Each ultrasonic head has two of these contacts, so we need 3,000 a year. They feed a pair of piezoceramic rings, 20 mm outside, 8.2 bore and 6 thick, that are bolted up in a stack.

Take the contact's lower face and the stack's axis as datum. A ceramic ring presses on that face, and a Ø20 piece (the second ring or a steel mass) on the upper one, at 30 MPa, while the stack shakes at 20 kHz. An insulating sleeve of Ø8 runs through the middle.

A 1 mm lead is soldered on outside the ring. It carries about 0.1 A at up to 700 V rms. An insulated wall stands at radius 12.5, and with its lead the contact must slip through a 12.3 radius opening during assembly. The next contact, at opposite polarity, begins 6.3 up; keep 2 mm from it.

The contact is a ring of 0.3 phosphor bronze shim, 20 outside and 8.2 inside, so that it covers the ceramic's whole face and the pressure stays even. Bronze solders well and stands vibration better than soft copper.

The solder tab can't lie flat: 3.5 mm of it beyond the ring would reach radius 13.5, past the wall. So it is bent up along the stack, with its outer face at radius 11. It is 3 wide and ends 3.5 above the datum, which leaves 2.8 to the next contact.

The bend's inside radius is 0.6, twice the thickness, so the shim doesn't crack there. The bend begins at radius 10.1, just off the ceramic's edge, and the upright part stands 0.7 clear of the next piece.

A laser cuts the blank and one bend finishes it. 3,000 a year don't call for a stamping die.

The part in CadQuery (millimetres):

```python
"""Electrode. A shim ring with a solder tab"""

import cadquery as cq

RING_D = 20
RING_BORE = 8.2
SHIM = 0.3
TAB_W = 3
TAB_H = 3.5
TAB_R = 11
TAB_BEND = 0.6

tab = (
    cq.Workplane("XZ")
    .moveTo(0, 0)
    .lineTo(TAB_R - TAB_BEND - SHIM, 0)
    .tangentArcPoint((TAB_BEND + SHIM, TAB_BEND + SHIM))
    .lineTo(TAB_R, TAB_H)
    .lineTo(TAB_R - SHIM, TAB_H)
    .lineTo(TAB_R - SHIM, SHIM + TAB_BEND)
    .tangentArcPoint((-TAB_BEND, -TAB_BEND))
    .lineTo(0, SHIM)
    .close()
    .extrude(TAB_W / 2, both=True)
)

bore = cq.Workplane("XY").circle(RING_BORE / 2).extrude(TAB_H, both=True)

result = cq.Workplane("XY").circle(RING_D / 2).extrude(SHIM).union(tab).cut(bore)
```
